- Job: keep a solenoid coil on the guide tube of an air valve. A fitter must be able to take it off with a spanner and change the coil.
- Distances run outward along the tube's axis from the coil's end face.
- The fixed core passes through the coil and ends at 4.1 mm. It has an M7 x 0.75 male thread, full from 0.1 to 3.5 mm.
- Pilot air exhausts through a 2.5 mm hole in the core's end, which must stay open.
- Seat: a steel ring flush with the coil's face, 8.7 mm inside and 12 mm outside. The plastic around it must carry no load.
- Tightening torque 0.6 Nm, without thread locker.
- Surroundings: machine shop air, 0 to 50 °C, with splashes.
- Quantity: 200,000 a year.

Clamping force has to go into the steel ring and not into the plastic. The nut therefore bears on a round collar of 11 mm, inside the ring's 12 mm. The collar is 1.5 mm high, which also keeps the spanner off the coil's face.

It is turned and tapped from 12 mm hexagon bar in free-cutting steel, so the spanner flats come with the bar. Nickel plating protects it from splashes.

The torque gives about 0.6 Nm / (0.2 x 7 mm) = 430 N. On the 36 mm² of collar that touches the ring, this is 12 MPa. The 3.4 mm of full thread, four and a half turns, sees 430 / (π x 7 x 3.4) = 6 MPa in shear, so a thin nut is enough.

At 5 mm long it covers the core's end by 0.9 mm, and no thread stands out to be knocked. The thread runs right through, because a closed cap would block the pilot exhaust. Both ends of the hexagon are bevelled at 30 degrees.

The part in CadQuery (millimetres):

```python
"""Coil nut."""

from math import cos, radians, tan
import cadquery as cq

CORE_THREAD = 7
NUT_AF = 12
NUT_L = 5
NUT_COLLAR_D = 11
NUT_COLLAR_L = 1.5
NUT_MOUTH = 7.8
NUT_FACE, NUT_CORNER = 11.8, 14
NUT_BEVEL = (NUT_CORNER - NUT_FACE) / 2 * tan(radians(30))


def turned(section):
    """A round shape from its half section, given as (diameter, z)."""
    return (
        cq.Workplane("XZ")
        .polyline([(d / 2, z) for d, z in section])
        .close()
        .revolve(360, (0, 0, 0), (0, 1, 0))
    )


result = (
    cq.Workplane("XY")
    .polygon(6, NUT_AF / cos(radians(30)))
    .extrude(NUT_L)
    .intersect(
        turned([
            (CORE_THREAD, 0),
            (NUT_COLLAR_D, 0),
            (NUT_COLLAR_D, NUT_COLLAR_L),
            (NUT_FACE, NUT_COLLAR_L),
            (NUT_CORNER, NUT_COLLAR_L + NUT_BEVEL),
            (NUT_CORNER, NUT_L - NUT_BEVEL),
            (NUT_FACE, NUT_L),
            (NUT_MOUTH, NUT_L),
            (CORE_THREAD, NUT_L - (NUT_MOUTH - CORE_THREAD) / 2),
        ])
    )
)
```
